A small drone lands on four legs, and the owner must be able to replace a broken one by hand. Datum: the rotor axis, at the flat seat under the pod; x points outboard.

- A spigot stands down 4.5 mm from the seat. It is 7.4 x 5.66 mm, from x = 0.1 to 7.5, and tapers by 0.6 degrees.
- Each broad side has a barb, 0.3 mm high and 2.6 long, centred at x = 3.8. It lies from 1.4 to 2.8 mm below the seat, and slopes 25 degrees on its upper side.
- Two slots in the seat, beside the spigot, reach 3.8 mm either side of its centreline and must be covered.
- The drone's lowest point is 14.5 mm below the seat, and should stay at least 10 mm off the ground. Packing allows 29.5 mm below the seat.
- A hard landing puts 20 N up under the foot.
- It should pull off at about 40 N.
- 200,000 a year.

To snap on and off, the leg's rim must spread over barbs 0.3 mm high on each side. Polypropylene stands that strain again and again.

The leg is 26.8 mm long, which keeps the drone's lowest point 12.3 mm off the ground. It tapers from 10.2 x 8 mm at the top to 5.4 x 4.6 at the foot. The 8 mm width covers the slots in the seat.

The socket is 7.6 x 5.6 mm and 4.8 deep, or 0.3 deeper than the spigot is long, so the rim seats first and takes the landing. Two windows, 3 mm wide, catch the barbs and leave a 1.4 mm band above them to do the spreading.

Below the socket the leg is hollow, with a wall of 0.9 mm near the foot. There 20 N over about 14.5 mm² is 1.4 MPa. The taper lets one core draw out upward, and two slides form the windows. The sole's edge is rounded by 0.5 mm.

The model, in CadQuery:

```python
"""Leg, foot down. z = 0 is the sole, and the seat under the pod is at COVER_BOTTOM; x runs outboard from the rotor axis."""

import cadquery as cq

COVER_BOTTOM = 26.8
LEG_TOP, LEG_FOOT = (-0.9, 9.3, 8, 2), (-0.3, 5.1, 4.6, 1.2)  # inboard face, outboard face, width, corner
LEG_WALL = 0.9
SPIGOT, SPIGOT_LENGTH, SPIGOT_TAPER = (0, 7.6, 5.6, 1.2), 4.5, 0.6
SPIGOT_MIDDLE = (SPIGOT[0] + SPIGOT[1]) / 2
BARB_LENGTH = 2.6
BARB_HEIGHT = 1.5
BARB_Z = COVER_BOTTOM - 1.4


def leg_section(sizes, z, inset=0):
    inboard, outboard, width, corner = sizes
    return (
        cq.Sketch()
        .rect(outboard - inboard - 2 * inset, width - 2 * inset)
        .vertices()
        .fillet(max(corner - inset, 0.4))
        .reset()
        .moved(cq.Location(cq.Vector((inboard + outboard) / 2, 0, z)))
    )


def leg_at(z):
    return [foot + (top - foot) * z / COVER_BOTTOM for foot, top in zip(LEG_FOOT, LEG_TOP)]


def barb_windows(start, end, low, high):
    """Two windows a little longer than the barbs, from start to end across the leg."""
    middle = (start + end) / 2
    return (
        cq.Workplane("XY", origin=(SPIGOT_MIDDLE, 0, (low + high) / 2))
        .pushPoints([(0, middle), (0, -middle)])
        .box(BARB_LENGTH + 0.4, end - start, high - low)
    )


def make_leg():
    seat = COVER_BOTTOM - SPIGOT_LENGTH - 0.3
    leg = (
        cq.Workplane("XY")
        .placeSketch(leg_section(LEG_FOOT, 0), leg_section(LEG_TOP, COVER_BOTTOM))
        .loft()
        .faces("<Z")
        .edges()
        .fillet(0.5)
    )
    socket = (
        cq.Workplane(cq.Plane((0, 0, COVER_BOTTOM), (1, 0, 0), (0, 0, -1)))
        .placeSketch(leg_section(SPIGOT, 0))
        .extrude(COVER_BOTTOM - seat, taper=SPIGOT_TAPER)
    )
    hollow = (
        cq.Workplane("XY")
        .placeSketch(leg_section(leg_at(1.5), 1.5, LEG_WALL), leg_section(SPIGOT, seat, 0.1))
        .loft()
    )
    return (
        leg.cut(socket)
        .cut(barb_windows(SPIGOT[2] / 2 - 0.2, LEG_TOP[2], BARB_Z - BARB_HEIGHT, BARB_Z))
        .cut(hollow)
    )


result = make_leg()
```
